- The floor of a small four-wheel robot car: it carries the motors, a line sensor and, on pillars, everything above. 3,000 a year, for indoor use.
- Datum: midway between the two middle pillars, x to the rear, y to the right.
- Six M3 pillars stand at (±97, ±42) and (0, ±38).
- Each of the four motor mounts has a foot 14 mm long in x and takes two M3 screws from below, at (±46, ±32.5) and (±54, ±32.5).
- A 3 mm sensor plate stands at x = -103.5 on two tabs 10 mm wide, at y = ±22.5.
- A line sensor board takes M3 screws at (-78.5, ±8). Its three eyes, each 10.2 x 5.8 mm, look down at x = -93.5, y = 0 and ±11.5.
- Room: x from -114 to 110; the wheels' inner faces lie at y = ±58.9.
- The heads of two motors' cable ties, 2.5 x 4.6 mm, hang down to the level of the plate's underside at (27, -50.1) and (-27, 50.1).
- Each wheel pushes up with 7.6 N, 41.5 mm outboard of its mount's screws. In a crash the tabs push rearward with about 90 N together.
- There is no budget for a large tool.

This is a flat plate with many holes and no money for a tool, so it is laser-cut from 3 mm acrylic.

The worst bending is at a motor mount: 7.6 x 41.5 = 315 N mm. Counting only the 14 mm strip under the foot, less two 3.4 mm holes, the section modulus is 7.2 x 3² / 6 = 10.8 mm³. That gives 29 MPa, against about 70 for acrylic.

The outline is 212 x 108 mm, with an 84 mm waist that passes the cable ties' heads by 5.8 mm. At 54 mm from the centre line its edge stays 4.9 mm clear of the wheels. The tab slots are 3.3 x 10.3 mm, which leaves 4.85 mm of plate ahead of the front pair. One window of 11.2 x 32 mm takes all three eyes.

M3 holes are 3.4 mm, to absorb the scatter of cutting. The plate also has two 20 mm holes, a second pair of slots at the tail and some spare holes.

The model, in build123d:

```python
"""Lower deck."""

from build123d import *

SHEET = 3
CUT_PLAY = 0.3  # outlasts the beam's and the sheet's scatter
M3_CUT = 3.4
DECK_SIDE = [(-110, 43, 8), (-68, 54, 5), (-56, 54, 2), (-42, 42, 2), (42, 42, 2), (56, 54, 2), (68, 54, 5), (102, 45, 3), (102, 39, 3), (96.5, 33, 1.5)]  # x, y, corner radius
PILLARS = [(x, side * y) for x, y in ((-97, 42), (0, 38), (97, 42)) for side in (-1, 1)]
NOSE_X, TAIL_X, END_TAB_Y, END_TAB = -103.5, 91.5, 22.5, 10
CABLE_HOLE_X, CABLE_HOLE = 36.5, 20
LOWER_SPARE_HOLES = [(x, side * y) for x, y in ((-15, 17.5), (20, 17.5), (74.5, 7.5)) for side in (-1, 1)]
LOWER_NOSE_HOLE = (-104.5, 5)  # x, diameter
AXLE_X = 70.5
MOTOR_HOLE_X = -20.5
BRACKET_Y = 32.5
BRACKET_PITCH = 8
CORNERS = {  # end, side; the last two numbers are not used here
    "front left": (-1, -1, 29, 52), "rear right": (1, 1, 10, 0), "rear left": (1, -1, 5, 13), "front right": (-1, 1, 5, 0)}
UNO_AT = (30, -35.5)
UNO_HOLES = [(13.97, 2.54), (66.04, 7.62), (66.04, 35.56), (15.24, 50.8)]  # a controller board's fixing holes, in the board's own coordinates
MODULE_PITCH = 16
MODULE_HOLES = [(0, side * MODULE_PITCH / 2) for side in (-1, 1)]
LINE_X = -78.5
LINE_W = 32
LINE_EYE_X = 15
EYE_L = 10.2


def rounded_outline(corners):
    with BuildSketch() as outline:
        Polygon(*[(x, y) for x, y, _ in corners], align=None)
        for x, y, radius in corners:
            fillet(outline.vertices().sort_by_distance((x, y, 0))[0], radius)
    return outline.sketch


def uno_point(x, y):
    return UNO_AT[0] - y, UNO_AT[1] + x


def deck_blank():
    with BuildSketch() as blank:
        add(rounded_outline([(x, -y, r) for x, y, r in DECK_SIDE] + DECK_SIDE[::-1]))
        with Locations(*PILLARS):
            Circle(M3_CUT / 2, mode=Mode.SUBTRACT)
        with GridLocations(2 * CABLE_HOLE_X, 0, 2, 1):
            Circle(CABLE_HOLE / 2, mode=Mode.SUBTRACT)
        with Locations(*[(x, side * END_TAB_Y) for x in (NOSE_X, TAIL_X) for side in (-1, 1)]):
            Rectangle(SHEET + CUT_PLAY, END_TAB + CUT_PLAY, mode=Mode.SUBTRACT)
    return blank.sketch


BRACKET_FEET = [(end * (AXLE_X + MOTOR_HOLE_X) + k * BRACKET_PITCH / 2, side * BRACKET_Y) for end, side, *_ in CORNERS.values() for k in (-1, 1)]

with BuildPart() as deck:
    with BuildSketch():
        add(deck_blank())
        with Locations(*BRACKET_FEET, *LOWER_SPARE_HOLES, *[(LINE_X, y) for _, y in MODULE_HOLES]):
            Circle(M3_CUT / 2, mode=Mode.SUBTRACT)
        with Locations(*[uno_point(*at) for at in UNO_HOLES]):
            Circle(2.5, mode=Mode.SUBTRACT)  # in line with the controller board's pillars, which stand on the deck above
        with Locations((LINE_X - LINE_EYE_X, 0)):
            RectangleRounded(EYE_L + 1, LINE_W, 1.5, mode=Mode.SUBTRACT)  # the line sensor's window
        with Locations((LOWER_NOSE_HOLE[0], 0)):
            Circle(LOWER_NOSE_HOLE[1] / 2, mode=Mode.SUBTRACT)
    extrude(amount=SHEET)

result = deck.part
```
